A freezer box lid, glued up from 1.2 mm board, needs an outer cover that also binds its joints. Volume: 100,000 a year, printed.

The bare lid:
- top panel 132.3 mm front to rear and 132.4 mm across;
- skirts at the front and both sides, 22.6 mm deep from the panel's top face; the side skirts lean in by 1.85° and end 0.9 mm short of the panel's rear edge;
- no skirt at the rear, where a 0.1 mm hinge leaf lies glued on top of the panel, 18 mm deep;
- 0.1 mm tape round the two front corners.

The finished lid must stay within 133 x 133 mm and about 23 mm deep. The side skirts grip the base with only 0.12 mm of pinch, so the cover on their inner faces must not vary in thickness. Cut edges of the skirts are to be protected from condensation and ethanol.

I choose 0.1 mm paper, printed and varnished in the flat, die-cut and then glued round the lid. The varnish leaves out the ears, because the side flaps are glued on to them. It has three flaps. At the rear the sheet simply ends on the hinge leaf and holds it down.

Each flap goes down the skirt, round its lower edge and 12 mm up inside, which closes the cut edge except at the corners. There the mitres leave up to 1.6 mm of the lower edge bare, and the paper round the rear ends of the side skirts stops 0.4 mm short of the board's foot. Bare board soaks up water and ethanol, so I have all four corners sealed after wrapping, with a dab of varnish that ethanol doesn't dissolve. The dabs keep to the cut edges, because varnish on the inner faces would add to the pinch. The front flap has 12 mm ears that lap round the corners under the side flaps. The side flaps follow the 1.85° lean.

The rear ends of the side skirts are covered too, by a turn-in 12 mm long. Here two turn-ins would meet. I cut the lower one back so that they lie side by side in one layer, because a second layer would add 0.1 mm to a pinch of 0.12 mm. The finished lid is 133 x 133 mm and 23 mm deep.

The model, in build123d:

```python
"""Lid wrap. At the rear it ends on the hinge's leaf.

Drawn upside down: the lid's top lies at z = 0, the skirts rise from it and the front faces +x.
The origin is the middle of the 133 mm square.
The sheet is varnished in the flat, except on its ears. After wrapping, a dab of varnish seals the bare edges at each corner.
"""

from math import radians, tan
from build123d import *

SIZE = 133  # cryobox footprint, for rack bays of 135 to 140
LID_DEPTH = 23
SETBACK = 1.2  # the side skirts end short of the rear
TOE = 1.85  # degrees; the side skirts lean in, clear the base's rim by 0.6, and pinch its walls by 0.12
BOARD = 1.2  # white-lined chipboard
PAPER = 0.1  # wraps and stay tape
EDGE_R = 0.3  # outside of the wrap, tight on the board's edges
TURN_IN = 12
MITRE = 1.5  # turn-ins end short of the corners
EAR = 12  # lap of the wrap round a corner
MARGIN = 0.6  # stays, ears and turn-ins end short of the rim and of each other
HINGE = 0.1  # woven tape
HINGE_ROOM = 0.5  # behind the lid's board
MID = PAPER / 2
CEILING = PAPER + HINGE + BOARD  # the wraps are drawn flat over tapes and ears
FOOT = EDGE_R + PAPER  # where stays and ears begin
LID_FRONT = SIZE / 2 - 2 * PAPER  # board, under stay and wrap
LID_SIDE = SIZE / 2 - 3 * PAPER  # board, under stay, ear and wrap
LID_REAR = SIZE / 2 - HINGE_ROOM
LID_SPAN = SIZE / 2 - EDGE_R
SKIRT_END = SIZE / 2 - SETBACK - EDGE_R  # where the wrap turns round the skirt's rear end
FROM_FOOT = (Align.CENTER, Align.MIN)


def toed(way):
    """Leans what stands on the lid's +y side (way 1) or -y side (way -1) in, about the wrap's fold."""
    fold = Pos(0, way * LID_SPAN, EDGE_R)
    return fold * Rot(way * TOE, 0, 0) * fold.inverse()


def folded(path, radius=EDGE_R, thickness=PAPER):
    """Section of a folded sheet, from its middle line and the outside radius of its folds."""
    with BuildSketch() as section:
        with BuildLine():
            FilletPolyline(*path, radius=radius - thickness / 2)
        trace(line_width=thickness)
    return section.sketch


def dish(rear, front, side, rear_wall):
    """The floor of a wrap, with three or four edges turned up."""
    with BuildPart() as floor:
        with Locations((-rear, -side)):
            Box(front + rear, 2 * side, 2 * EDGE_R, align=Align.MIN)
        folds = floor.edges().group_by(Axis.Z)[0].sort_by(Axis.X)
        fillet(folds if rear_wall else folds[1:], EDGE_R)
        top, back = floor.faces().sort_by(Axis.Z)[-1], floor.faces().sort_by(Axis.X)[0]
        offset(amount=-PAPER, openings=[top] if rear_wall else [top, back])
        split(bisect_by=Plane.XY.offset(EDGE_R + PAPER / 4), keep=Keep.BOTTOM)
    return floor.part


def flap(board, layers, height, start, end):
    """One side of a wrap, facing +x, so many papers outside the board: up the wall, over the rim and turned in."""
    outside, inside = board + layers * PAPER, board - BOARD - PAPER
    path = [(outside - MID, EDGE_R), (outside - MID, height - MID),
            (inside + MID, height - MID), (inside + MID, height - TURN_IN)]
    with BuildPart() as side:
        with BuildSketch(Plane.XZ.offset(-start)):
            add(folded(path))
        extrude(amount=start - end)
        with BuildSketch(Plane.XY.offset(height)):  # mitres
            for y, inset in ((start, start + MITRE), (end, end - MITRE)):
                Polygon((outside - EDGE_R, y), (inside + EDGE_R, inset), (inside, inset), (inside, y), align=None)
        extrude(amount=TURN_IN, dir=(0, 0, -1), mode=Mode.SUBTRACT)
    return side.part


def ear(board, span, height):
    """The +y end of a front or rear flap, which laps round the corner under the side flap."""
    x, y = board + 2 * PAPER - MID, span + EDGE_R - MID
    with BuildPart() as lap:
        with BuildSketch(Plane.XY.offset(FOOT)):
            add(folded([(x, y - EAR), (x, y), (x - EAR, y)]))
        extrude(amount=height - MARGIN - FOOT)
    return lap.part


x, outside, inside = MID - SKIRT_END - EDGE_R, SIZE / 2 - MID, LID_SIDE - BOARD - MID
span, taper = LID_SPAN - PAPER, (LID_DEPTH - 2 * EDGE_R) * tan(radians(TOE))
with BuildPart() as side:
    add(flap(LID_SIDE, 3, LID_DEPTH, -LID_SPAN, SKIRT_END), rotation=(0, 0, 90))
    add(ear(LID_FRONT, span, LID_DEPTH))
    with Locations((-LID_REAR, SIZE / 2 - PAPER, EDGE_R)):  # covers the edge of the top behind the skirt
        Box(LID_REAR - SKIRT_END, PAPER, CEILING - EDGE_R, align=Align.MIN)
    with Locations((-SKIRT_END, inside - MID, 0)):  # the turn-ins lie side by side, in one layer
        Box(TURN_IN + MARGIN, PAPER, LID_DEPTH - EDGE_R, align=Align.MIN, mode=Mode.SUBTRACT)
    with BuildSketch(Plane.XY.offset(CEILING + PAPER)):  # turn-in at the skirt's rear end
        add(folded([(x + TURN_IN, outside), (x, outside), (x, inside), (x + TURN_IN, inside)]))
    extrude(amount=LID_DEPTH - MARGIN - CEILING - PAPER)
with BuildPart() as wrap:
    add(toed(1) * side.part)
    mirror(about=Plane.XZ)
    add(dish(LID_REAR, SIZE / 2, SIZE / 2, rear_wall=False))
    add(flap(LID_FRONT, 2, LID_DEPTH, taper - span, span - taper))
    with BuildSketch(Plane.YZ.offset(SIZE / 2)):
        with Locations((0, EDGE_R)):
            Trapezoid(2 * span, LID_DEPTH - 2 * EDGE_R, 90 - TOE, align=FROM_FOOT)
    extrude(amount=-PAPER)

result = wrap.part
```
